- Connects a rotor mast to the spindle that carries both blades, and lets that spindle rock by about 1°.
- Datum: the point where spindle and mast axes cross.
- Mast: 20 mm, from below, ending 10 mm under the datum. An 8 mm shoulder screw with a 30 mm shoulder and M6 end crosses it 23 mm down, square to the spindle.
- Spindle: 15 mm, held in two elastic bushes, 23 mm outside and 16 long, whose outer ends lie 33 mm from the datum.
- Two driver arms for the swashplate pivot on M4 shoulder screws, 34 mm down and 15.5 mm along the spindle, on opposite faces and opposite ends.
- Loads: 65 N m of torque, 1.7 kN of lift. The blades' pull stays in the spindle.
- Outdoors, in spray mist. 120 a year.

Since the blades' pull never enters the hub, it only has to pass torque and lift, and it can be small. I mill it from 7075-T6, from five sides.

The bushes sit in 23 mm bores at both ends, with 4 mm of wall at the sides. Their middles are 50 mm apart, so 65 N m loads each with 1.3 kN. Half the lift, 0.85 kN, acts square to that, which makes 1.55 kN, or 4.2 MPa on 23 × 16 mm. Between them the bore is 17 mm, which leaves the spindle 1 mm all round to rock.

The body is 31 mm thick, 1 mm more than the screw's shoulder, so the nut clamps the hub and not the shoulder. Below the bushes it narrows from 66 to 42 mm, where only the mast socket and the pivots need metal. That still leaves 5.5 mm from each M4 thread's centre to the edge.

The part in CadQuery (millimetres):

```python
"""Hub."""

import cadquery as cq

SIDES = (-1, 1)  # the hub's two ends, and the face that goes with each
PITCH = {3: 0.5, 4: 0.7, 5: 0.8, 6: 1, 8: 1.25}  # ISO metric coarse
LEAD_IN = 0.5
MAST_D = 20
MAST_TOP = 584
MAST_BOLT_Z = 571
CROSS_BOLT = (8, 30, 6, 11, 13, 5.5, 4)
CROSS_HOLE = CROSS_BOLT[0] + 0.02
SPINDLE_Z, HUB_R, HUB_HALF, HUB_NECK, HUB_LOW = 594, 15.5, 33, 21, 554
SPINDLE_D = 15
TEETER_ROOM = 1
DAMPER_D = 23
DAMPER_T = 16
DRIVER_PIVOT = (15.5, 560)


def revolved(at, out, steps):
    """A tool revolved about out, through (diameter, height above at)."""
    tool = (
        cq.Workplane("XZ")
        .polyline([(d / 2, z) for d, z in steps])
        .close()
        .revolve(360, (0, 0), (0, 1))
    )
    return tool.val().moved(cq.Location(cq.Plane(origin=at, normal=out)))


def drill(at, out, d, depth, lead=0):
    """A hole whose mouth lies at a spot and looks along out."""
    mouth = [(d + 2 * lead, 0), (d, -lead)] if lead else [(d, 0)]
    return revolved(at, out, [(0, 0), *mouth, (d, -depth), (0, -depth)])


def tap(at, out, d, depth):
    """A blind thread, with the tap drill three pitches deeper."""
    core, floor = d - PITCH[d], depth + 3 * PITCH[d]
    return revolved(at, out, [(0, 0), (d, 0), (d, -depth), (core, -depth), (core, -floor), (0, -floor - 0.18 * core)])


low = HUB_LOW - SPINDLE_Z
hub = (
    cq.Workplane("XZ")
    .moveTo(-HUB_R, low)
    .lineTo(HUB_R, low)
    .lineTo(HUB_R, 0)
    .threePointArc((0, HUB_R), (-HUB_R, 0))
    .close()
    .extrude(HUB_HALF, both=True)
)
for s in SIDES:
    relief = (
        cq.Workplane("YZ")
        .moveTo(s * HUB_NECK, low)
        .lineTo(s * HUB_NECK, -HUB_R - 6)
        .tangentArcPoint((s * (HUB_NECK + 6), -HUB_R), relative=False)
        .lineTo(s * (HUB_HALF + 1), -HUB_R)
        .lineTo(s * (HUB_HALF + 1), low)
        .close()
        .extrude(HUB_R, both=True)
    )
    hub = (
        hub.cut(relief)
        .cut(drill((0, s * HUB_HALF, 0), (0, s, 0), DAMPER_D, DAMPER_T, LEAD_IN))
        .cut(tap((s * HUB_R, s * DRIVER_PIVOT[0], DRIVER_PIVOT[1] - SPINDLE_Z), (s, 0, 0), 4, 8))
    )

result = (
    hub.cut(drill((0, HUB_HALF, 0), (0, 1, 0), SPINDLE_D + 2 * TEETER_ROOM, 2 * HUB_HALF))
    .cut(drill((0, 0, low), (0, 0, -1), MAST_D, MAST_TOP - HUB_LOW + 0.2, LEAD_IN))
    .cut(drill((HUB_R, 0, MAST_BOLT_Z - SPINDLE_Z), (1, 0, 0), CROSS_HOLE, 2 * HUB_R))
)
```
